- Forms the outer side of a belt conveyor's 90° bend. Datum: curve centre and the side's mid-height.
- Outer face at radius 1,459.5, with 100 straight at each end. It butts flush against straight sides 80 high and 20 deep.
- Flat splice plates reach 50 past each joint. They, the stands and the side rails clamp on the outer face with M8 hammer nuts (10 mm slot), 20 above and below mid-height.
- Cross members bolt to the inner face at mid-height with the same nuts. Flat end plates 80 long sit 40 beyond each end of the arc.
- Plastic guides hook over the top and bottom edges. Their throat is 4.3 high and takes an edge up to 16.3 from the outer face. The hook reaches back to 12.5 and ends 8 below the top.
- Load 0.3 N/mm, stands up to 1.2 m apart.
- Dry hall, 200 a year.

Three nut slots and two hooked edges along a curve call for an extruded section, rolled afterwards. I use 6063-T6, anodised.

The section is 80 x 20. Two slots open outward at ±20 and one opens inward at mid-height. Each is 13 deep, so opposite slots overlap within the 20 mm. Sloping the edges of their floors at 45° leaves a 2.1 mm web between them.

The top and bottom flanges are 16 wide and 4 thick, which suits the guides' throat. The wall beneath slopes away to leave room for the hook.

The last 100 mm at each end stays straight, so the splice plates and the flat cross-member plates bear fully.

Taken as a straight beam over 1.2 m, the load gives 54 N m. The flanges alone (2 × 64 mm² × 38² = 185,000 mm⁴) hold that at 12 MPa with 0.6 mm of sag, so the walls can stay thin.

The part in CadQuery (millimetres):

```python
"""Outer curve profile."""

import cadquery as cq

FRAME_W = 470
BELT_W = 455
BELT_INNER_R = 997
HALF = FRAME_W / 2
MID_R = BELT_INNER_R + BELT_W / 2
JOINT_AT = 100
SLOT_MOUTH, SLOT_LIP, SLOT_DEPTH, SLOT_ROOM, SLOT_FLOOR = 10.2, 6, 13, 20, 11
PROFILE_H = 80
PROFILE_W = 20
SLOT_Z = 20
FLANGE_W, FLANGE_T = 16, 4
WEB_BACK, INNER_FACE_H = 15.5, 34


def mirrored(points):
    """A closed outline from its half above the x axis."""
    return [*points, *((x, -y) for x, y in reversed(points)), points[0]]


def slot_outline():
    """Slot B10, with its mouth at the origin and its floor toward +x."""
    knee = SLOT_DEPTH - (SLOT_ROOM - SLOT_FLOOR) / 2
    return mirrored([(0, SLOT_MOUTH / 2), (SLOT_LIP, SLOT_MOUTH / 2), (SLOT_LIP, SLOT_ROOM / 2), (knee, SLOT_ROOM / 2), (SLOT_DEPTH, SLOT_FLOOR / 2)])


def profile_section():
    """The side profile; x runs inward from its outer face."""
    top, under = PROFILE_H / 2, PROFILE_H / 2 - FLANGE_T
    return (
        cq.Sketch()
        .polygon(mirrored([(0, top), (FLANGE_W, top), (FLANGE_W, under), (SLOT_LIP, under), (SLOT_LIP, under - 3), (SLOT_LIP + 3, under - 3),
                           (WEB_BACK, under + SLOT_LIP - WEB_BACK), (WEB_BACK, INNER_FACE_H / 2), (PROFILE_W, INNER_FACE_H / 2)]))
        .vertices("<X")
        .fillet(1)
        .reset()
        .push([(0, SLOT_Z), (0, -SLOT_Z)])
        .polygon(slot_outline(), mode="s")
        .reset()
        .push([(PROFILE_W, 0)])
        .polygon(slot_outline(), angle=180, mode="s")
        .reset()
    )


def on_arc(body, angle=0):
    """Turn a body from the middle of the quarter circle, on -y, to so many degrees from its infeed end."""
    return body.rotate((0, 0, 0), (0, 0, 1), 45 - angle)


section = profile_section()
radius = MID_R + HALF
leg = JOINT_AT

across = cq.Workplane("YZ", origin=(0, -radius, 0)).placeSketch(section)
curve = on_arc(across.revolve(90, (radius, 0), (radius, -1)))
start = on_arc(across.extrude(leg))
end = on_arc(across.extrude(-leg), 90)

result = curve.union(start).union(end)
```
